Design the bearing for the upper-arm rotation of a passive arm prosthesis. An aluminium hub, 24 mm outside, has a plain 17 mm bore, 10 mm deep. An aluminium shaft of 13.95 mm turns in it through 180°, slowly and by hand.

Take the hub's upper face as datum. A stainless washer, 22 mm across, is keyed to the shaft and turns with it. Its underside runs 1.5 mm above the datum, and disc springs press it down with 510 N. Neither shaft nor washer may rub on the hub. Nothing may stand out of the hub's lower end, where another plate turns close by.

The joint is dry, sees some sweat, and is opened only for service. The yearly need is 60.

Two surfaces need a bearing, the shaft's side and the washer's face, so one flanged bush serves both. Brass C360 runs dry against stainless at hand speed, and turns and reams cleanly. Bare aluminium doesn't suit it: dry, the two can gall, and sweat between them corrodes the aluminium until the shaft binds. The designers of shaft and hub are therefore asked to have both hard-anodised, about 0.025 mm thick, with their 13.95 and 17 mm measured over the coating. About half of it grows outward, so the shaft is first turned to about 13.925 mm and the hub bored to 17.025 mm; threads and other fits are masked. The shaft's coating is polished, to spare the brass. The bush is drawn to the coated sizes.

The flange fills the 1.5 mm under the washer and matches its 22 mm. Allowing for the chamfer at the bore, about 208 mm² carries 510 N, or 2.5 MPa.

The sleeve is 16.95 mm outside, which leaves 0.05 mm in the hub for adhesive. Its bore is reamed to 14 mm, a running fit of 0.05 mm on the shaft. It hangs 9.5 mm below the flange, so it ends 0.5 mm inside the hub and cannot touch the plate below. A 0.4 mm chamfer leads the sleeve into the hub; the bore has the same at the flange.

The part in CadQuery (millimetres):

```python
"""Turntable bush."""

import cadquery as cq

PLAY = 0.05  # off the sleeve's outside, for adhesive
LEAD = 0.4  # lead-in chamfers
GAP = 0.5  # the sleeve ends this far inside the hub
TABLE_HUB_H = 10
TABLE_BUSH_D, TABLE_BUSH_FLANGE_D, TABLE_BUSH_FLANGE_T = 17, 22, 1.5
JOURNAL_D = 14  # reamed; the shaft is 13.95 over its hard-anodised coating
TABLE_BUSH = (JOURNAL_D, TABLE_BUSH_D - PLAY, TABLE_HUB_H - GAP, TABLE_BUSH_FLANGE_D, TABLE_BUSH_FLANGE_T)


def flanged_bush(bore, outside, long, flange_d, flange_t):
    """The flange stands on z = 0, and the sleeve hangs below it."""
    sleeve = cq.Workplane("XY").circle(outside / 2).extrude(-long).edges("<Z").chamfer(LEAD)
    return (
        cq.Workplane("XY")
        .circle(flange_d / 2)
        .extrude(flange_t)
        .union(sleeve)
        .faces(">Z")
        .workplane()
        .hole(bore)
        .faces(">Z")
        .edges(cq.selectors.RadiusNthSelector(0))
        .chamfer(LEAD)
    )


result = flanged_bush(*TABLE_BUSH)
```
